Welders read speeds and widths from red LED figures, 7.6 mm high and three in a row, close behind a control panel. I need the pane in front of one such readout. The panel is 2 mm aluminium with a 0.5 mm film on top. Both have an opening of 24.4 × 13.4 mm with 1.2 mm corner radii.

The pane must keep dust out and the figures readable in a bright hall. A gloved hand wiping the panel shouldn't catch on it. Yearly need: 1,200.

Red acrylic passes the figures' own light and holds back most of the rest, so unlit segments disappear in a bright hall. Clear material would show them.

The pane is cut by laser, which leaves a clean edge and needs no tool. It measures 24 × 13 mm, so 0.2 mm is left all round for the glue that holds it and closes the gap. Its corners have a 1 mm radius and follow the opening's 1.2 mm.

At 2.5 mm it is as thick as panel and film together. It therefore lies flush in front, where a glove slides over it, and flush behind, where the readouts sit close.

The model, in CadQuery:

```python
"""Window."""

import cadquery as cq

PANEL_T, OVERLAY_T = 2, 0.5
WINDOW = (24, 13)


def pane(width, height):
    return (
        cq.Workplane("XY")
        .box(width, height, PANEL_T + OVERLAY_T, centered=(True, True, False))
        .edges("|Z")
        .fillet(1)
    )


result = pane(*WINDOW)
```
